- One cheek of a hinge on a mortar flap. Two cheeks hold the eye of each gas strut between them; four a machine, 1,200 a year.
- Datum: the hinge axis, an 8 mm shoulder screw. Forward is down the flap's slope.
- The flap's upper surface, a 1 mm stainless sheet, lies 11 mm below the axis.
- A stiffening tube, 15 mm high, runs across the flap with its face 20 mm behind the axis.
- The strut passes through a slot in the sheet, from 13 mm behind to 25 mm in front of the axis, close beside the cheek.
- The ceiling presses the flap flat. Stay within 11 mm above the axis, or the strut runs out of stroke.
- Load: 100 N per cheek.
- Buried in wet mortar.

A load of 100 N is small, so the lug is sized for its welds and its room. It is cut by laser from 3 mm stainless 304, matching the flap it is welded to, then tumbled to take off the edges and polished with the flap.

The slot leaves the thin sheet weak just where the strut pushes. The lug's foot is therefore 48 mm long and bridges the 38 mm slot, with a few millimetres of whole sheet at each end. Its heel stands against the stiffening tube and is welded to it, so the push goes into the tube and not only into 1 mm sheet.

The top is 9 mm above the axis, inside the 11 mm allowed, and leaves 4.85 mm over the 8.3 mm hole. Its two upper corners are rounded to 6 mm, because this is what meets the ceiling. The front slopes down to the sheet.

The part in build123d (millimetres):

```python
"""Flap lug. Its heel is welded to the stiffener."""

from build123d import *

FLAP_L = 286
FLAP_T = 1
FLAP_PIVOT = (-236, 12)
FLAP_LUG_T = 3
FLAP_LUG_H = 9
FLAP_LUG_HOLE = 8.3
STIFFENER = (30, 15)


def outline(*points, r=0, mode=Mode.ADD):
    """A polygon in the open sketch, its corners rounded to r."""
    turn = sum(a[0] * b[1] - a[1] * b[0] for a, b in zip(points, points[1:] + points[:1]))
    face = Face(Wire.make_polygon(points if turn > 0 else points[::-1]))
    add(face.fillet_2d(r, face.vertices()) if r else face, mode=mode)


def pierce(points, d):
    with Locations(*points):
        Circle(d / 2, mode=Mode.SUBTRACT)


foot, heel = FLAP_T - FLAP_PIVOT[1], STIFFENER[0] - FLAP_L - FLAP_PIVOT[0]
with BuildPart() as part:
    with BuildSketch(Plane.YZ) as side:
        outline((heel, foot), (28, foot), (6, FLAP_LUG_H), (-10, FLAP_LUG_H), (heel, 0))
        fillet(side.vertices().group_by(Axis.Y)[-1], 6)
        pierce([(0, 0)], FLAP_LUG_HOLE)
    extrude(amount=FLAP_LUG_T / 2, both=True)

result = part.part
```
